- A lever that props pruning shears shut, worked by the thumb of the gripping hand.
- Datum: its axle and the seat it turns on; heights are above that seat.
- Axle: 6.3 mm across, 2.75 mm long under its head. A wave washer, 12 mm across, takes 0.75 mm of that.
- On one side the lever props end on against a steel face 18.25 mm from the axle, with 160 N. The face slopes 3 degrees.
- It swings 87 degrees. Locked, one flank meets a straight stop that passes 6 mm beside the axle and closes in by 13.7 degrees toward the nose.
- On the other side is the thumb. When the grips close, parts up to 3.5 mm high pass beneath it, from about 16 mm out, and a screw head 6.6 mm high comes within 24 mm of the axle. The pivot bolt's end stands 9.5 mm high nearby.
- Outdoor use; 200,000 a year.

Sheet steel does both jobs in one piece: a flat strut at one end and a raised thumb tab at the other. It is DC01, pierced, blanked and bent in a progressive tool, then case-hardened, because the nose rubs on steel. Last, it is blackened and oiled against rust. The sheet is 2 mm thick, which leaves the washer its 0.75 mm.

The nose ends 18.2 mm from the axle, 0.05 mm short of the face, with a 2 mm radius so that it rolls into place. Its flanks taper by 13.7 degrees to lie along the stop. In the strut, 160 N on 4 × 2 mm is only 20 MPa.

The bend starts 7.2 mm from the axle, clear of the washer. A 70 degree crank lifts the thumb end 7.5 mm, 4 mm over the parts that pass below and 0.9 mm higher than the screw head, and brings its outer face level with the bolt's end. The tab ends 23.5 mm out. A raised dimple, 0.6 mm high, gives the thumb a hold.

The part in FreeCAD (millimetres):

```python
"""Thumb lock. The axle is the z axis and its seat lies in z = 0; heights above the seat run to -z. The thumb end points to +x, the nose to -x."""

from math import asin, atan2, hypot, radians, tan
import FreeCAD as App
import Part
from FreeCAD import Vector

SHEET = 2
HUB_R, THUMB_L, THUMB_R = 6, 23.5, 3
DISH_AT, DISH_L, DISH_W, DISH_H = 18.5, 5.8, 2.5, 0.6  # the dish in the thumb end
NOSE_L = 18.2
NOSE_R = 2
CRANK_AT, CRANK_RISE, CRANK_ANGLE, BEND_R = 7.2, 7.5, 70, 1  # lifts the thumb end above the screw head, its outer face level with the bolt's end
AXLE_HOLE = 6.4
NOSE_TAPER = atan2(HUB_R, NOSE_L - NOSE_R) - asin(NOSE_R / hypot(HUB_R, NOSE_L - NOSE_R))

run, turn = CRANK_RISE / tan(radians(CRANK_ANGLE)), tan(radians(CRANK_ANGLE / 2))
inner, outer, far = CRANK_AT + BEND_R * turn, CRANK_AT + (BEND_R + SHEET) * turn, THUMB_L + 1


def prism(points, direction):
    return Part.Face(Part.makePolygon(points + points[:1])).extrude(direction)


def fillet_at(shape, radius, *middles):
    """Fillet the edges that have their middles at the given points."""
    edges = [e for e in shape.Edges if any(e.CenterOfMass.isEqual(m, 1e-4) for m in middles)]
    return shape.makeFillet(radius, edges)


tip = -HUB_R / tan(NOSE_TAPER)
lock_plan = prism(
    [Vector(x, y, -far) for x, y in (
        (tip, 0), (0, -HUB_R), (THUMB_L, -THUMB_R), (THUMB_L, THUMB_R), (0, HUB_R))],
    Vector(0, 0, 2 * far),
)
lock_plan = fillet_at(lock_plan, 2 * HUB_R, Vector(0, -HUB_R, 0), Vector(0, HUB_R, 0))
lock_plan = fillet_at(lock_plan, NOSE_R, Vector(tip, 0, 0))
lock_plan = fillet_at(lock_plan, THUMB_R, Vector(THUMB_L, -THUMB_R, 0), Vector(THUMB_L, THUMB_R, 0))

part = prism(
    [Vector(x, -HUB_R, z) for x, z in (
        (-far, 0), (outer, 0), (outer + run, -CRANK_RISE), (far, -CRANK_RISE),
        (far, -CRANK_RISE - SHEET), (inner + run, -CRANK_RISE - SHEET), (inner, -SHEET), (-far, -SHEET))],
    Vector(0, 2 * HUB_R, 0),
)
for x, z, radius in (
    (outer, 0, BEND_R + SHEET),
    (outer + run, -CRANK_RISE, BEND_R),
    (inner + run, -CRANK_RISE - SHEET, BEND_R + SHEET),
    (inner, -SHEET, BEND_R),
):
    part = fillet_at(part, radius, Vector(x, 0, z))

axle_hole = Part.makeCylinder(AXLE_HOLE / 2, 3 * SHEET, Vector(0, 0, -2 * SHEET))
part = part.common(lock_plan).cut(axle_hole)

# the dish is a slot with 45 degree walls: a straight middle between two half cones
straight = DISH_L - DISH_W
floor_r, rim_r = DISH_W / 2, DISH_W / 2 + DISH_H
middle = prism(
    [Vector(-straight / 2, y, z) for y, z in (
        (-rim_r, 0), (-floor_r, -DISH_H), (floor_r, -DISH_H), (rim_r, 0))],
    Vector(straight, 0, 0),
)
end = Part.makeCone(floor_r, rim_r, DISH_H, Vector(0, 0, -DISH_H), Vector(0, 0, 1), 180)
end = end.rotated(Vector(0, 0, 0), Vector(0, 0, 1), -90).translated(Vector(straight / 2, 0, 0))
other_end = end.rotated(Vector(0, 0, 0), Vector(0, 0, 1), 180)
dish = middle.multiFuse([end, other_end]).removeSplitter()

result = (
    part
    .fuse(dish.translated(Vector(DISH_AT, 0, -CRANK_RISE - SHEET)))
    .cut(dish.translated(Vector(DISH_AT, 0, -CRANK_RISE)))
)
Part.show(result)
```
